Between uses, the sealing face of a portable vacuum gauge has to be kept clean and free from scratches. The cover grips the gauge's steel flange, whose rim is 30 mm across and 3 mm thick from the sealing face; behind the rim the flange slopes away at 15° towards a 12.5 mm stem. Users pull the cover off and push it back with bare fingers many times a day, without tools, and it must stay on in a tool bag at 5 to 40 °C. It touches the sealing face, so it must leave no mark or residue. We need 2,000 a year.

The cover must stretch over a steel rim again and again and never scratch it. LDPE is soft and tough enough, and injection moulding gives the snap in one piece.

The skirt's inside radius is 15.1 mm, so it clears the rim by 0.1. Just behind the rim a bead comes in to 14.75 mm. It stretches by 0.25 / 14.75 = 1.7% to pass the flange. Coming off the core it stretches about 2.6%, which LDPE bears, so the mould needs no moving parts for the undercut.

The mouth opens to 15.2 mm and leads the rim in. The floor is 1 mm and the skirt about 0.8 mm thick, so the walls cool evenly. Both faces of the skirt have a little draft. A lip stands out 0.15 mm at the open edge and gives a fingernail some hold. The cap is 5.6 mm high, enough to carry the bead and its lead-in behind the rim.

The model, in FreeCAD:

```python
"""Dust cap, mouth up. z = 0 is the outside of its floor; the flange's sealing face rests on the inside, at z = CAP_FLOOR."""

import FreeCAD as App
import Part
from FreeCAD import Vector

KF_D = 30
KF_RIM = 3
CAP_D, CAP_H, CAP_FLOOR, CAP_LIP = 32, 5.6, 1, 0.15
CAP_PLAY, CAP_BEAD = 0.1, 0.35  # the skirt clears the flange's rim and the bead snaps behind it

outer, inner, rim = CAP_D / 2, KF_D / 2 + CAP_PLAY, CAP_FLOOR + KF_RIM
points = [(0, 0), (outer - 0.1, 0), (outer, CAP_H - 1), (outer + CAP_LIP, CAP_H - 0.6), (outer + CAP_LIP, CAP_H), (inner + 0.1, CAP_H),
          (inner - CAP_BEAD, rim + 0.4), (inner - CAP_BEAD, rim + 0.2), (inner + 0.03, rim - 0.4), (inner, CAP_FLOOR), (0, CAP_FLOOR), (0, 0)]
section = Part.Face(Part.makePolygon([Vector(x, 0, z) for x, z in points]))
cap = section.revolve(Vector(0, 0, 0), Vector(0, 0, 1), 360)

bottom_edge = [e for e in cap.Edges if isinstance(e.Curve, Part.Circle) and e.CenterOfMass.z < 0.01]
cap = cap.makeFillet(0.5, bottom_edge)

result = cap
Part.show(result)
```
